Two 8 mm plates form a robot's thigh, with their inner faces at y ±34. This piece ties them together near the knee, keeps them from shifting against each other, and is the stop for the fully bent knee.

Datum: a 6 mm dowel hole that goes through both plates; x forward, z up. Both plates also have M6 screw holes at (−8.5, 9), (7.5, −10) and (7.5, 8). The 15 mm knee pin fits both plates too, at (13.5, −94).

At full bend two rubber bumpers, 14 mm across, land with their centres at (−23, 15), y ±23. They push forward and up, at 40° above the horizontal. Together they bring 1.4 kN: the knee drive's 150 N m at a lever of 107 mm. The robot also rests on them when it is off.

In front of x 3.5 a crank sweeps a radius of 56 mm about (3.5, 73). It stops at full bend, 23° short of straight down. The bar that hangs from its pin, at y ±5, then has its back edge at x 16.5 where it passes z 7. Keep clear of both. 200 a year.

The plates must not slide on each other, and screws alone would allow that within their clearance holes. So a dowel at each end locates the block. Both sit in one hole reamed straight through, which lines the plates up with each other there; the knee pin keeps them from turning about it. Three M6 screws a side clamp it.

The section is a rounded triangle that wraps the three screws, with at least 2 mm of metal outside each thread. Its long side is the landing face, square to the bumpers' push. The flat runs 8 mm past the bumper's centre, so the whole 14 mm disc lands on it. The upper front corner is rounded to 7 mm. At full bend it passes the bar with 1.9 mm to spare, and the crank with 9 mm.

The outline is the same over the full 68 mm, so it is milled from 7075-T6 bar in two set-ups and anodised.

The model, in CadQuery:

```python
"""Thigh block. Shear web between the plates. The shank's bumpers land on its long face and carry the robot when it is switched off.

The origin is on the hip pitch axis, midway between the plates; the datum hole lies at x -13.5, z -191."""

import math
import cadquery as cq

THIGH = 285
RANGES = {"knee": (0, 140)}


def belt(*wheels):
    """The outline that a belt takes anticlockwise round wheels (u, v, radius)."""
    normals = []
    for a, b in zip(wheels, wheels[1:] + wheels[:1]):
        angle = math.atan2(b[1] - a[1], b[0] - a[0]) - math.acos((a[2] - b[2]) / math.dist(a[:2], b[:2]))
        normals.append(angle)
    profile = cq.Workplane("XZ")
    for k, (u, v, r) in enumerate(wheels):
        sweep = (normals[k] - normals[k - 1]) % math.tau
        start, middle, end = [
            (u + r * math.cos(a), v + r * math.sin(a))
            for a in (normals[k - 1], normals[k - 1] + sweep / 2, normals[k])
        ]
        profile = profile.lineTo(*start) if k else profile.moveTo(*start)
        profile = profile.threePointArc(middle, end)
    return profile.close()


THREADS = {6: (1, 5)}  # pitch, core
DOWEL_GRIP = 0.03  # reamed this far under a dowel's size, a hole grips it by twice its tolerance; this far over, it slips on

PLATE = 8
THIGH_HALF = 42
THIGH_INSIDE = THIGH_HALF - PLATE
BLOCK_SCREWS, BLOCK_DOWEL = ((-22, -182), (-6, -201), (-6, -183)), (-13.5, -191)
KNEE_STOP = (-42, 23, -107)

size, length, grip = 6, 16, 2.5
pitch, core = THREADS[size]
depth = math.ceil(length - grip + 1.5 * pitch)
pin = 6

folded = cq.Location((0, 0, -THIGH), (0, 1, 0), RANGES["knee"][1])
face = []
for along, r in ((-8, 2.5), (37, 7)):
    x, _, z = (folded * cq.Location((KNEE_STOP[0] - r, 0, KNEE_STOP[2] + along))).toTuple()[0]
    face.append((x, z, r))

part = belt(*face, (*BLOCK_SCREWS[2], 7)).extrude(THIGH_INSIDE, both=True)

# Tapped holes, blind with their core hole
for side in (1, -1):
    holes = cq.Workplane("XZ", origin=(0, side * THIGH_INSIDE, 0)).pushPoints(BLOCK_SCREWS)
    part = part.cut(holes.circle(core / 2).extrude(side * (depth + 2 * pitch)))
    part = part.cut(holes.circle(size / 2).extrude(side * depth))

# both dowels share one reamed hole
part = part.cut(
    cq.Workplane("XZ").moveTo(*BLOCK_DOWEL).circle((pin - DOWEL_GRIP) / 2).extrude(THIGH_INSIDE, both=True)
)

result = part
```
